A hydraulic shock absorber ends the stroke of a telescopic fork, and this part holds it. Datum: upper face of the 3 mm aluminium plate it stands on, and the absorber's axis.

- Absorber: threaded M20 x 1.5 over its 82 mm body, 12.5 mm stroke, with a lock nut 24 mm across flats. Its axis is 15 mm above the plate.
- The plate is solid for 95 mm along the axis and can be drilled. Another plate slides past 3 mm below its underside.
- A moving bar passes 20 mm to one side of the axis; the fork's middle is 26 mm to the other. Moving parts pass 40 mm above the plate.

Each stop puts in up to 37 J, about 3 kN on average along the axis. The absorber's position must be adjustable. It works indoors. Make 1,200 a year.

A plain block is enough: flat 6061 bar of 35 x 30 mm, sawn to 50 mm, drilled and tapped in a jig. It clears the moving bar by 2.5 mm and the parts above by 10 mm.

The M20 x 1.5 thread runs right through, so the absorber can be screwed to its place and locked with the nut. It leaves 5 mm of metal above and below.

The push acts 15 mm above the plate and tries to tip the block: 3,000 × 15 = 45 Nm. Four M4 button screws from below, 38 mm apart along the axis, hold it with 45/0.038/2 = 590 N on each of the two in tension, and the push adds 750 N of shear on each of the four. They stand 13 mm to either side of the axis, where their holes pass beside the big thread. Their heads are 2.2 mm high and clear the plate below by 0.8 mm; the 4 mm heads of cap screws would strike it.

The part in OpenSCAD (millimetres):

```openscad
// Absorber block.

$fn = 96;

TIE_T = 3;
ABSORBER_D = 20;
ABSORBER_BLOCK = [50, 35, 30];
PITCH = 0.7;

SCREW_D = 4;
SCREW_LENGTH = 10;
ABSORBER_SCREWS = [for (x = [6, ABSORBER_BLOCK.x - 6], y = [-13, 13]) [x, y]];

eps = 0.01;

// Blind tapped hole, up from z = 0, with the tap drill running on under the thread.
module tap(d, depth, pitch) {
    translate([0, 0, -eps])
        cylinder(d = d, h = depth + eps);
    translate([0, 0, -eps])
        cylinder(d = d - pitch, h = depth + 2 * pitch + eps);
}

difference() {
    translate([0, -ABSORBER_BLOCK.y / 2, 0])
        cube(ABSORBER_BLOCK);

    // M20 x 1.5
    translate([-eps, 0, ABSORBER_BLOCK.z / 2])
        rotate([0, 90, 0])
            cylinder(d = ABSORBER_D, h = ABSORBER_BLOCK.x + 2 * eps);

    for (p = ABSORBER_SCREWS)
        translate(p)
            tap(SCREW_D, SCREW_LENGTH - TIE_T + 1.5 * PITCH, PITCH);
}
```
